- Carries the right half of a delivery robot's cargo lid and links it to the driven hinge shaft.
- Datum: the hinge axis, at the end face of the shaft's hub, 134 mm right of the robot's centre.
- Hub: 46 mm across, with M5 threads on the axis and 16 mm fore and aft of it.
- Lid liner: a flat top 73 mm below the axis. It has holes 575, 325 and 115 mm aft for fixing, and one 540 mm aft for a post, all 16 mm inboard of the datum face.
- Hinge cap: fixed to the arm 37 mm aft and 44 mm below the axis.
- End stop: a fixed 10 mm pin, 39 mm below the axis, must halt the lid at 80 degrees.
- Room: 50 mm above the liner, under the lid's skin.
- Load: 20 N m from the shaft, at worst all on one arm.
- Damp. 250 a year.

The hub wants an upright face and the liner a level one, so the arm is an angle: 3 mm 5052-H32, cut by laser and bent once along its length. The flange is 31 mm wide overall and lies on the liner. It has three 4.1 mm rivet holes and a 4.5 mm hole for the post's screw.

The upright web is deepest toward the hinge, where bending is greatest, and stays 47 mm high under the skin. It then narrows to a neck of about 32 mm and rises to a round eye of 46 mm that matches the hub. With all 20 N m on this arm, the neck sees 20,000 / 512 mm³ = 39 MPa, far below the alloy's yield.

A lug on the eye reaches out to 43 mm radius and meets the stop pin at 80 degrees. It comes from the same laser cut, so the stop needs no extra part.

The part in CadQuery (millimetres):

```python
"""Right lid arm, drawn where it sits in the robot with the lid shut.

X is forward, Y left and Z up, from the ground under the middle axle; the brief's datum lies at (205, -134, 598).
"""

import cadquery as cq

SIDES = (-1, 1)  # right, left
CLEAR = {3: 3.4, 4: 4.5, 5: 5.5, 6: 6.6, 8: 9, 10: 11}
RIVET_HOLE = 4.1
LID_Z = 512
TAIL_PIN_D = 10
SHEET = 3
HINGE_X = 205
HINGE_Z = 598
LID_SWING = 80
SHAFT_HALF = 134
HUB_D = 46
HUB_BOLT_R = 16
LID_LUG_R = 43
LINER_TOP = 525
LID_RIVETS = [(x, side * 118) for x in (-370, -120, 90) for side in SIDES]
LID_POST_AT = (-335, 118)
KNUCKLE_SCREW = (-37, -44)


def outline(corners):
    """A face through corners (x, y), or (x, y, radius) where they are rounded."""
    sketch = cq.Sketch().polygon([c[:2] for c in corners + corners[:1]])
    for x, y, radius in (c for c in corners if len(c) > 2):
        sketch = sketch.vertices(cq.selectors.NearestToPointSelector((x, y, 0))).fillet(radius).reset()
    return sketch


def make_left_lid_arm():  # its lug meets a pin in the hinge post when the lid is fully open
    outer = SHAFT_HALF + SHEET
    side = (
        cq.Workplane("XZ", origin=(0, 200, 0))
        .placeSketch(outline([(-385, LID_Z), (140, LID_Z), (140, 534), (178, 545, 20), (HINGE_X + 19, HINGE_Z - 12), (HINGE_X - 20, HINGE_Z + 10), (160, 572, 12), (60, 572), (-385, 550, 5)]))
        .extrude(200)
    )
    hub = cq.Workplane("XZ", origin=(HINGE_X, 200, HINGE_Z)).circle(HUB_D / 2).extrude(200)
    lug = (
        cq.Workplane("XZ", origin=(HINGE_X, 200, HINGE_Z))
        .transformed(rotate=(0, 0, LID_SWING - 90))
        .placeSketch(outline([(0, TAIL_PIN_D / 2), (LID_LUG_R, TAIL_PIN_D / 2, 1), (LID_LUG_R - 2, 15, 3), (0, HUB_D / 2 - 0.5)]))
        .extrude(200)
    )

    # the bent sheet, rounded inside and outside the fold
    sheet = (
        cq.Workplane("YZ", origin=(-400, 0, 0))
        .placeSketch(outline([
            (106, LINER_TOP),
            (outer, LINER_TOP, 2 * SHEET),
            (outer, 640),
            (SHAFT_HALF, 640),
            (SHAFT_HALF, LINER_TOP + SHEET, SHEET),
            (106, LINER_TOP + SHEET),
        ]))
        .extrude(650)
    )

    wall = cq.Workplane("XZ", origin=(0, outer, 0))
    flange = cq.Workplane("XY", origin=(0, 0, LINER_TOP))
    return (
        sheet.intersect(side.union(hub).union(lug))
        .cut(wall.pushPoints([(HINGE_X + u, HINGE_Z) for u in (-HUB_BOLT_R, 0, HUB_BOLT_R)]).circle(CLEAR[5] / 2).extrude(SHEET))
        .cut(wall.pushPoints([(HINGE_X + KNUCKLE_SCREW[0], HINGE_Z + KNUCKLE_SCREW[1])]).circle(CLEAR[4] / 2).extrude(SHEET))
        .cut(flange.pushPoints(LID_RIVETS[1::2]).circle(RIVET_HOLE / 2).extrude(SHEET))
        .cut(flange.pushPoints([LID_POST_AT]).circle(CLEAR[4] / 2).extrude(SHEET))
    )


part = make_left_lid_arm()

result = part.mirror("XZ")
```
